A robot link bolts to this hub, which a nylon gear cup turns. Zero is the front face of the hub's main bearing; depth runs rearward.

- Main bearing: crossed roller, 20 mm bore, 5 mm wide. Its inner ring may be backed up to 22.5 mm across.
- Cup: centred on the hub in a 20 mm recess whose floor is at -1.3 mm. Four M3 screws on a 15 mm circle and four 3 mm pins midway between them reach 1.9 mm deep; the pins slide in.
- Shaft's rear bearing: 4 × 9 × 4 mm, from -1.1 to 2.9 mm, bonded in. The shaft ends flush with it.
- Fixed housing: 27 mm opening from 5 to 6.6 mm. A wider link must clear it by 2 mm.
- Link: spigot 10 mm across, 2.5 mm high; four M3 screws on a 15 mm circle, entering 4 to 6 mm; a 3 mm pin midway between two screws, up to 2.5 mm long.
- Torque 3.5 N m, tilt 2.1 N m. Output: 50 a year.

Three patterns of holes share one 15 mm circle inside a 20 mm bearing, which leaves walls of about 1 mm. That asks for metal: 303 stainless, with both bearing seats turned in one chucking so that they run true.

The 19.98 mm seat leaves a thin gap for retaining compound. A 22.5 mm shoulder backs the inner ring only. Behind it a 26 mm flange runs 0.5 mm inside the housing's opening and so shields the bearing. Its face stands 2.5 mm clear of the housing.

Each drive pin shares an axis with a link screw: pin hole from the front, M3 thread from the rear. Run right through, the pins' 2.8 mm drill would leave the M3 threads little over a third of their depth, 0.10 of 0.27 mm. So that drill stops 3.8 mm from the front, with a 2.5 mm hole behind it for the tap. The thread is 6.4 mm deep, for screws that enter up to 6. The link's pin then falls in line with a cup screw, and 1.3 mm of steel stays between the two blind holes if both end flat. Ordinary drill points, 0.75 and 0.84 mm long, would meet there, so the link's pin hole is milled flat; 0.55 mm then stays in front of the cup screw's drill point.

The shaft's bearing sits in a 9.02 mm bore. A 7 mm relief, 0.6 mm deep, frees its inner ring and the shaft's end. The link's 10 mm recess is 3 mm deep.

CAD program (CadQuery, mm):

```python
"""Output hub. z = 0 is its front end, at -1.3 mm from the brief's zero; z points rearward."""

import cadquery as cq

OUTPUT_BEARING = (20, 31, 5)  # RAU2005, preloaded crossed rollers that carry the link's tilting moment
OUTPUT_SHOULDER_D = 22.5
PILOT_BEARING = (4, 9, 4)  # 684
M3 = 3
M3_TAP_DRILL = 2.5
LEAD_IN = 0.3
BOND_GAP = 0.02  # for the retaining compound that holds both bearings on the hub, on the diameter
PIN_PLAY = 0.02
COVER_L, RING_L, REAR_L = 7.4, 13.2, 19.4
PIN_D = 3
LIP_T = 1.6  # behind the output bearing
HUB_FACE_D, HUB_PROUD = 26, 2.5
HUB_SHOULDER_L, HUB_IN_CUP = 0.5, 1.3
HUB_SCREWS, HUB_CIRCLE = 4, 15
CUP_THREAD_DEPTH, CUP_DRILL_DEPTH = 4.2, 5.5
DRIVE_PIN_ANGLE = 45
DRIVE_HOLE_DEPTH, DRIVE_DRILL_D, DRIVE_DRILL_DEPTH = 3.6, 2.8, 3.8  # the drill stops short of the link's threads
LINK_THREAD_DEPTH = 6.4  # behind each pin; the driven link's screws enter 4 to 6
LINK_PIN_DEPTH, LINK_DRILL_DEPTH = 3.1, 3.6  # for the ISO 2338 pin that clocks the link
HUB_RELIEF_D, HUB_RELIEF_DEPTH, PILOT_SUNK = 7, 0.6, 0.2
CENTRING_D, CENTRING_DEPTH = 10, 3
RING_Y = COVER_L
REAR_Y = RING_Y + RING_L
BACK_Y = REAR_Y + REAR_L
OUTPUT_BEARING_Y = BACK_Y - LIP_T - OUTPUT_BEARING[2]
HUB_Y = OUTPUT_BEARING_Y - HUB_IN_CUP
OUTPUT_Y = BACK_Y + HUB_PROUD
PIN_SLIP_D = PIN_D + PIN_PLAY
HUB_SEAT_D = OUTPUT_BEARING[0] - BOND_GAP
HUB_BORE_D = PILOT_BEARING[1] + BOND_GAP
HUB_L = OUTPUT_Y - HUB_Y
HUB_SEAT_L = HUB_IN_CUP + OUTPUT_BEARING[2]
HUB_BORE_DEPTH = PILOT_SUNK + PILOT_BEARING[2]

hub = (
    cq.Workplane("XY")
    .circle(HUB_SEAT_D / 2)
    .extrude(HUB_SEAT_L)
    .faces(">Z")
    .workplane()
    .circle(OUTPUT_SHOULDER_D / 2)
    .extrude(HUB_SHOULDER_L)
    # The flange runs in the housing's lip, and so shields the bearing
    .faces(">Z")
    .workplane()
    .circle(HUB_FACE_D / 2)
    .extrude(HUB_L - HUB_SEAT_L - HUB_SHOULDER_L)
)

# Seat of the 684 bearing, relieved under its inner ring
hub = hub.faces("<Z").workplane().hole(HUB_BORE_D, HUB_BORE_DEPTH)
hub = hub.faces("<Z").workplane().hole(HUB_RELIEF_D, HUB_BORE_DEPTH + HUB_RELIEF_DEPTH)

# Recess that centres the driven link
hub = hub.faces(">Z").workplane().hole(CENTRING_D, CENTRING_DEPTH)

hub = hub.faces("<Z or >Z").edges().chamfer(LEAD_IN)

# Blind threads for the cup screws
hub = (
    hub.faces("<Z")
    .workplane()
    .polarArray(HUB_CIRCLE / 2, 0, 360, HUB_SCREWS)
    .hole(M3, CUP_THREAD_DEPTH)
    .polarArray(HUB_CIRCLE / 2, 0, 360, HUB_SCREWS)
    .hole(M3_TAP_DRILL, CUP_DRILL_DEPTH)
)

# Between them: holes for the drive pins in front, and threads for the driven link behind
hub = (
    hub.faces("<Z")
    .workplane()
    .polarArray(HUB_CIRCLE / 2, DRIVE_PIN_ANGLE, 360, HUB_SCREWS)
    .hole(M3_TAP_DRILL)
    .polarArray(HUB_CIRCLE / 2, DRIVE_PIN_ANGLE, 360, HUB_SCREWS)
    .hole(DRIVE_DRILL_D, DRIVE_DRILL_DEPTH)
    .polarArray(HUB_CIRCLE / 2, DRIVE_PIN_ANGLE, 360, HUB_SCREWS)
    .hole(PIN_SLIP_D, DRIVE_HOLE_DEPTH)
)
hub = (
    hub.faces(">Z")
    .workplane()
    .polarArray(HUB_CIRCLE / 2, DRIVE_PIN_ANGLE, 360, HUB_SCREWS)
    .hole(M3, LINK_THREAD_DEPTH)
)

# Pin hole that clocks the driven link
hub = (
    hub.faces(">Z")
    .workplane()
    .pushPoints([(HUB_CIRCLE / 2, 0)])
    .hole(DRIVE_DRILL_D, LINK_DRILL_DEPTH)
    .pushPoints([(HUB_CIRCLE / 2, 0)])
    .hole(PIN_D, LINK_PIN_DEPTH)
)

result = hub
```
